Each ear of a toy puppy turns by hand in the skull and must stay where it is left. This part holds the ear from inside the skull and makes the friction.

Requirements, in mm from the skull's inner face:

- The ear's pivot is a cone, 30° to its axis, that narrows inward and rests in a seat of the same shape. It ends flush with that face, in a hole 8 across.
- The pivot has a hexagonal socket, 5.1 across flats and 1.5 deep. An ST2.2 × 6.5 screw comes through the socket's 1.6 thick floor from the ear's side.
- An O-ring, 9 bore and 1.5 cord, lies against the inner face and is to be squeezed to 1.25.
- Friction is about 60 mN m over a swing of 15° each way, and mustn't turn the screw.
- A child may pull along the ear with 70 N, in a line 15.5 outside the inner face, which tries to tip the pivot out.
- Two per toy, 200,000 a year; used indoors.

The O-ring's squeeze should not depend on how hard someone drives the screw. So the peg's hexagon stands 2.75 mm above its head: 1.5 mm fills the socket to its floor, and the remaining 1.25 mm is the room left for the ring. The hexagon is 5 mm across flats, and it carries the friction torque past the screw.

The head is 12 mm across, which covers the ring. A 9 mm shoulder inside the ring centres it. The shoulder is 0.85 mm high, so when the ear is pulled it meets the skull round the 8 mm hole after 0.4 mm, and the ring isn't crushed.

I mould the peg in acetal, which is tough enough for a thread-cutting screw in a wall of (5 − 1.75) / 2 = 1.6 mm. The 1.75 mm hole runs right through, and the screw reaches 4.9 mm into the peg's 5.15 mm length. The hexagon's tip is chamfered so that it finds the socket.

CAD program (build123d, mm):

```python
"""Ear peg. Held inside the skull by a screw through the ear's cone; it squeezes the O-ring that keeps the ear as set.
z points outward to the ear; z = 0 is the head's face under the O-ring, 1.25 mm inside the skull's inner face."""

import math
from build123d import *

THIN = 1.5
DRAFT = 0.6
PLAY = 0.2
PILOT = 1.75
EAR_PEG, EAR_PEG_CORNER = 5, 0.5  # the peg's hexagon: across the flats, and the radius of its corners
EAR_PEG_HEAD = 2.4
EAR_RING = 9
ORING_CORD, ORING_SQUEEZED = 1.5, 1.25


def flat(at, z=0):
    x, y, *_ = at
    return Vector(x, y, z)


def post(at, d, root, tip, draft=DRAFT):
    """A boss or core pin from z = root to z = tip, where it is d across."""
    plane, high = Plane(flat(at, root), x_dir=(0.8, 0.6, 0), z_dir=(0, 0, tip - root)), abs(tip - root)
    return Solid.make_cone(d / 2 + high * math.tan(math.radians(draft)), d / 2, high,
                           plane) if draft else Solid.make_cylinder(d / 2, high, plane)


def rod(at, d, z0, z1):
    return post(at, d, z0, z1, 0)


def peg_hexagon(more=0.0):
    """Keys the peg to the ear, so that the O-ring's drag does not work on the screw."""
    with BuildSketch() as outline:
        RegularPolygon((EAR_PEG + more) / 2, 6, major_radius=False)
        fillet(outline.vertices(), EAR_PEG_CORNER)
    return outline.face()


top = ORING_SQUEEZED + THIN
with BuildPart() as peg:
    add([rod((0, 0), EAR_RING + 2 * ORING_CORD, -EAR_PEG_HEAD, 0), rod((0, 0), EAR_RING, 0, ORING_SQUEEZED - 2 * PLAY)])
    extrude(peg_hexagon(), amount=top)
    chamfer(peg.edges().group_by(Axis.Z)[-1], 0.3)
    add(rod((0, 0), PILOT, -EAR_PEG_HEAD, top), mode=Mode.SUBTRACT)

result = peg.part
```
